Lower end of a vertical arm, where the gripper's bracket is attached: we need the plate between the two.

Above it is a hollow profile, 36 x 40 mm, with four M4 threads 13 mm deep at ±13.5 mm both ways from the centre. Below it lies the flat top of a folded bracket, 50 x 50 mm and 4 mm thick in all, with matching holes and a 25 mm opening in the middle. Four M4 screws, 25 mm long under the head, come up through bracket and plate into the profile. An air tube and a sensor lead run down through the centre and must not chafe.

The worst load is a stuck sprue: 75 N sideways, 185 mm below the profile's end. 300 a year.

The screws bracket the thickness. After 4 mm of sheet, a 10 mm plate leaves 11 mm of screw in a 13 mm thread. A much thicker plate would waste thread, and under 8 mm the screws would bottom.

It is 50 mm square, so it backs the bracket's whole top, which overhangs the profile by 5 to 7 mm a side. The sprue's pull makes 75 x 0.185 = 13.9 N m, or about 260 N on each screw of the loaded pair, which M4 carries easily.

The middle has the same 25 mm opening as the bracket, chamfered on the side where tube and lead come in. That leaves about 4 mm of metal to each 4.5 mm screw hole. It is 6061-T6, milled from a sawn block, to keep weight off an arm that is accelerated hard.

The part in CadQuery (millimetres):

```python
"""Bottom plate."""

import cadquery as cq

CLEARANCE = {3: 3.4, 4: 4.5, 5: 5.5, 6: 6.6}
LEAD_IN = 0.5

BRACKET_W = 50
END_T = 10
ARM_PORTS = [(a, b) for a in (-13.5, 13.5) for b in (-13.5, 13.5)]

ARM_WAY = 25

plate = (
    cq.Workplane("XY")
    .box(BRACKET_W, BRACKET_W, END_T, centered=(True, True, False))
    .edges("|Z")
    .fillet(2)
    .faces(">Z")
    .workplane(origin=(0, 0, END_T))
    .pushPoints(ARM_PORTS)
    .hole(CLEARANCE[4])
    .faces(">Z")
    .workplane(origin=(0, 0, END_T))
    .cskHole(ARM_WAY, ARM_WAY + 2 * LEAD_IN, 90)
)

result = plate
```
